- Half of a skirt that closes the open gap between an AGV's deck and its lifting turntable, so that no hand gets in.
- Datum: underside of the round lifting frame, 636 mm in diameter and 12 mm thick. The skirt is fixed to its rim, which may be drilled.
- Turntable disc: 642 mm in diameter, turning, underside 40 above the datum.
- Deck: round opening of 652 mm. The deck's top is 13 below the datum with the lift up, and 37 above with it down.
- With the lift down, the battery's top is 27 below the datum.
- No finger may be trapped between skirt and deck as the lift moves.
- It carries no load. It must go on with the frame already in place.
- Indoors; 400 halves a year.

A finger is trapped where a gap closes, so the skirt is made flush with the disc: 642 mm outside, 5 mm clear of the deck all the way down. On a 636 mm frame that leaves 3 mm of thickness.

It runs from 20 below the datum to 38 above. Up, it still reaches 7 mm below the deck's top. Down, it clears the battery by 7 mm, and the turning disc by 2 mm.

Each half is a laser-cut strip of 5052 aluminium, which rolls to the hoop without cracking. Two halves can be laid on from the sides; a closed ring could not. The arc is 179.6°, so each seam keeps about 2 mm for coating and cutting errors. Four countersunk M3 screws draw it onto the rim and stay flush.

The model, in FreeCAD:

```python
"""Band. One of two rolled halves that close the gap between deck and disc, and carry no load. Each is laid on the frame's rim from the side and drawn onto it by its screws;
a gap of 2 at each seam takes up coats and cutting. z = 0 is the band's lower edge, 20 below the frame's underside; DISC_TOP and the heights worked from it
are above the floor, with the lift up."""

import FreeCAD as App
import Part
from FreeCAD import Vector
from math import cos, radians, sin

EDGE_BREAK = 0.3
DECK_T = 12
RING_H = 28
DISC_D = 642
DISC_T = 10
DISC_TOP = 368
BAND_D, BAND_H, BAND_GAP = DISC_D, 58, 2  # disc, band and screws are flush, and the band passes through the deck's hole, 5 clear: no gap closes on a finger
BAND_T, BAND_ARC, BAND_SCREWS, BAND_PITCH, BAND_HOLE, BAND_SINK = 3, 179.6, 4, 57, 3.4, 7  # of each half; arc and pitch in degrees
DISC_Z = DISC_TOP - DISC_T
FRAME_TOP = DISC_Z - RING_H
FRAME_Z = FRAME_TOP - DECK_T
FRAME_D = BAND_D - 2 * BAND_T
BAND_Z = DISC_Z - BAND_GAP - BAND_H
Z = Vector(0, 0, 1)


def polar(r, angle):
    return (r * cos(radians(angle)), r * sin(radians(angle)))


HALF_BAND_ANGLES = [BAND_PITCH * (k - (BAND_SCREWS - 1) / 2) for k in range(BAND_SCREWS)]
BAND_SCREW_Z = FRAME_Z + DECK_T / 2

section = Part.Face(Part.makePolygon([
    Vector(FRAME_D / 2, 0, 0),
    Vector(FRAME_D / 2, 0, BAND_H),
    Vector(BAND_D / 2 - EDGE_BREAK, 0, BAND_H),
    Vector(BAND_D / 2, 0, BAND_H - EDGE_BREAK),
    Vector(BAND_D / 2, 0, EDGE_BREAK),
    Vector(BAND_D / 2 - EDGE_BREAK, 0, 0),
    Vector(FRAME_D / 2, 0, 0),
]))
section.rotate(Vector(0, 0, 0), Z, -BAND_ARC / 2)
band = section.revolve(Vector(0, 0, 0), Z, BAND_ARC)

for a in HALF_BAND_ANGLES:
    origin = Vector(*polar(BAND_D / 2, a), BAND_SCREW_Z - BAND_Z)
    inward = Vector(*polar(-1, a), 0)
    hole = Part.makeCylinder(BAND_HOLE / 2, 2 * BAND_T, origin, inward)
    sink = Part.makeCone(BAND_SINK / 2, 0, BAND_SINK / 2, origin, inward)
    band = band.cut(hole.fuse(sink))

result = band
Part.show(result)
```
